Two side frames of a router's gantry stand 394 mm apart, and this piece ties them together at the back. A steel angle at each end offers four M3 clearance holes, 8 and 17 mm in from the frame and 14 mm above and below the beam's middle. If the carriage jams against one frame, the frames are pushed apart with up to 613 N, most of which two steel rods take. A 16 mm cable carrier lies along the top edge and must be tied down 144 mm right of centre with a 2.5 mm strap. The carriage passes 16 mm in front. Yearly need: 300.

Even if the rods took nothing, 613 N is a modest pull, so a plain strip of PVC does: 394 x 60 x 10 mm, routed flat. Across two screw holes its stress would be 613 / 540 = 1.1 N/mm², and each of the four M3 x 10 screws at an end, 8.5 mm deep in the plastic, would press it with 153 / (3 x 8.5) = 6 N/mm².

The 60 mm height leaves 14.5 mm of material beyond the outer screws. The 10 mm thickness gives the M3 threads a full grip without nuts, so the angles are screwed on from one side. The ends are cut square to the distance between the frames.

One 5.5 mm hole, 13 mm above the middle, takes the strap. It is near enough to the top edge for a short loop, with 14 mm of plastic left above it.

The part in CadQuery (millimetres):

```python
"""Rear beam."""

import cadquery as cq

SIDES = (-1, 1)
SPAN = 394  # between the uprights
BEAM_H = 60
BEAM_T = 10
TIE_HOLE_X, TIE_HOLE_RISE, TIE_HOLE_D = 144, 13, 5.5
ANGLE_BEAM_HOLES = [(a, h) for a in (8, 17) for h in (-14, 14)]  # from the corner, from the middle


beam = (
    cq.Workplane("XY")
    .box(SPAN, BEAM_H, BEAM_T, centered=(True, True, False))
    .faces(">Z")
    .workplane(origin=(0, 0, BEAM_T))
    .pushPoints([(s * (SPAN / 2 - a), h) for s in SIDES for a, h in ANGLE_BEAM_HOLES])
    .hole(3)
    .pushPoints([(TIE_HOLE_X, TIE_HOLE_RISE)])
    .hole(TIE_HOLE_D)
)

result = beam
```
